- Passes torque from an output gear to the measuring shaft of a nutrunner, up to 150 N m at low speed, 380 r/min unloaded.
- Both shafts end in a hexagon 15 mm across flats, its corners turned down to about 17 mm.
- Datum, the measuring shaft's collar: its hexagon runs from 0 to 11.5 mm, the gear's from 12 to 24 mm, where a 17 mm journal begins.
- The shafts sit in separate housings, so they are never perfectly in line; side forces would disturb the torque reading.
- The gear's housing surrounds the joint with a 24 mm bore from 9.5 mm on.
- It must come apart by pulling the housings away from each other.
- 300 a year.

A loose hexagon sleeve carries the torque, forgives small misalignment and separates without a screw. It is turned from 42CrMo4, broached and hardened. The hardening is for the edges: each flat presses near its corner, at most 4 mm from its middle, so it takes at least 150,000 / (6 × 4) = 6.2 kN.

The socket is 15.12 across flats, which gives 0.12 of play. A 15.3 round bore goes in first, so the broach only cuts the corners.

Outside it is 23 mm, half a millimetre clear of the housing all round. That leaves 2.8 mm over the corners and about 94 MPa of shear at 150 N m. At 23.5 long it floats by 0.5 between collar and journal, and both hexagons are held over about 11 mm. Chamfers of 0.8 in the bore help it find the second shaft blind.

CAD program (FreeCAD, mm):

```python
"""Coupling."""

import math
import FreeCAD as App
import Part
from FreeCAD import Vector


def length_of(steps):
    return sum(step[1] for step in steps)


HEX = 15
COUPLING_L = 23.5
HEX_PLAY = 0.12
COUPLING, COUPLING_BORE = [(23, COUPLING_L, 0.5, 0.5)], [(15.3, COUPLING_L, 0.8, 0.8)]


def corners(steps, start=0, bore=False):
    """The corners (radius, z) of a stepped shaft or bore."""
    points, z, way = [], start, 1 if bore else -1
    for d, length, *chamfers in steps:
        r0, r1 = (v / 2 for v in (d if isinstance(d, tuple) else (d, d)))
        c0, c1 = chamfers or (0, 0)
        for point in (r0 + way * c0, z), (r0, z + c0), (r1, z + length - c1), (r1 + way * c1, z + length):
            if not points or math.dist(point, points[-1]) > 1e-6:
                points.append(point)
        z += length
    return points


def half_section(outside, inside=None, start=0):
    outline = corners(outside, start) + corners(inside or [(0, length_of(outside))], start, True)[::-1]
    points = [Vector(r, 0, z) for r, z in outline]
    return Part.Face(Part.makePolygon(points + points[:1]))


def hexagon(across_flats, turn=0):
    radius = across_flats / 2 / math.cos(math.pi / 6)
    angles = [math.radians(turn + 60 * i) for i in range(6)]
    points = [Vector(radius * math.cos(a), radius * math.sin(a), 0) for a in angles]
    return Part.Face(Part.makePolygon(points + points[:1]))


def cut_section(shape, section, z0, z1):
    return shape.cut(section.translated(Vector(0, 0, z0)).extrude(Vector(0, 0, z1 - z0)))


piece = half_section(COUPLING, COUPLING_BORE).revolve(Vector(0, 0, 0), Vector(0, 0, 1), 360)
piece = cut_section(piece, hexagon(HEX + HEX_PLAY), 0, COUPLING_L)

result = piece
Part.show(result)
```
